A suction nozzle trails behind a duct robot on two small wheels, which keep its rubber strips just off the floor.
- Axle: a fixed 4 mm steel pin, 15 mm above the floor.
- Room: 8.6 mm between the walls beside the wheel, and a roof 30.5 mm above the floor.
- Load: 10 N a wheel, from weight and suction, at up to 18 m/min.
- It runs in dry dust and gets no oil.
- It rolls over sheet-metal seams and must not scratch the duct.
- Yearly need: 600.

With no oil and dust all round, I want a wheel that is its own bearing. Acetal runs dry on steel and is soft enough for the duct, so a plain disc turned from bar does it, without bush or tyre.

The axle height sets the diameter at 30 mm, which leaves 0.5 mm under the roof. I make it 8 mm wide, as much as the walls allow with some play, to spread the load on the pin. The bore is 4.2 mm, for free running.

At 18 m/min it turns at 20 rad/s, so the bore slides at 0.04 m/s under 10 / (4 x 8) = 0.3 MPa. That is light duty for dry acetal. Both rims have a 1 mm chamfer, which helps them over seams met at an angle.

The part in CadQuery (millimetres):

```python
"""Nozzle wheel."""

import cadquery as cq

CASTOR_D = 30
CASTOR_W = 8
CASTOR_PIN = (4, 14)

CASTOR_BORE = CASTOR_PIN[0] + 0.2


def make_nozzle_wheel():
    return (
        cq.Workplane("XY")
        .circle(CASTOR_D / 2)
        .extrude(CASTOR_W)
        .edges("%CIRCLE")
        .chamfer(1)
        .faces(">Z")
        .workplane(origin=(0, 0, CASTOR_W))
        .hole(CASTOR_BORE)
    )


result = make_nozzle_wheel()
```
